- Covers the cable opening on top of a rotor arm's hinge fork, outdoors on a firefighting drone.
- Datum: the hinge's butt face, x outward; the fork's flat top runs inward to x = -106. It is 48 mm wide from there to about x = -43, and wider from there to the butt face.
- Opening: x = -96 to -34, 24 mm wide. Below it the cables' way leads down into the bay with the 70 V electrics.
- Six M5 cap screws already hold the fork down, at x = -98, -62 and -26, y = ±18. Their heads are 8.5 mm across, and each is tightened to about 5 kN.
- A lock pin with a 25 mm knob and a screw with a 13 mm head stand on the same face at x = 0, y = ±30. Fingers must get at the knob.
- Rain, ash and petrol splashes; no load of its own.
- Yearly need: 120.

The six screws already surround the opening, so the lid goes under their heads and needs no fastening of its own. That makes it part of the clamped stack, and it must not yield there. The ring under a head is 33 mm² with a 5.5 mm hole, so 5 kN presses with about 150 MPa. 5052-H32 stands that, and it resists weather.

The outline is as wide as the fork's inner part, 48 mm, and runs from x = -106 to -14. It stops there so that its corners stay 2.7 mm outside the knob's circle. The opening is covered with 10 mm to spare at the inner end and 20 mm at the outer.

At 2 mm the sheet lies flat between screws 36 mm apart. It is a plain laser-cut rectangle with six holes, symmetrical about its long axis, so it cannot be fitted wrong side up. Tumbling takes off the edges that hands meet.

Laid dry, metal on metal, the lid would not keep rain and petrol out of the bay below. So it is bedded in polysulphide sealant, which stands petrol: an unbroken 2 mm bead on degreased metal round the opening, in the 3 mm between its edge and the screw holes. The screws are tightened while the bead is wet, so that it spreads to a film and the metal still bears under the heads. Whoever lifts the lid scrapes off the old sealant and lays a new bead.

CAD program (CadQuery, mm):

```python
"""Root lid. It is bedded in an unbroken bead of polysulphide sealant round the opening."""

import cadquery as cq

CLEAR = {3: 3.4, 4: 4.5, 5: 5.5, 6: 6.6, 8: 9}  # clearance holes, ISO 273
ROOT_L = 106
ROOT_HALF = 24
BOLT_ROWS, BOLT_Y = (-98, -62, -26), 18
ROOT_BOLTS = [(x, y) for x in BOLT_ROWS for y in (-BOLT_Y, BOLT_Y)]
LID_T = 2
RISER_L = 92

lid = (
    cq.Workplane("XY")
    .center(RISER_L / 2 - ROOT_L, 0)
    .rect(RISER_L, 2 * ROOT_HALF)
    .extrude(LID_T)
)
bolt_holes = (
    cq.Workplane("XY")
    .pushPoints(ROOT_BOLTS)
    .circle(CLEAR[5] / 2)
    .extrude(LID_T)
)

result = lid.cut(bolt_holes)
```
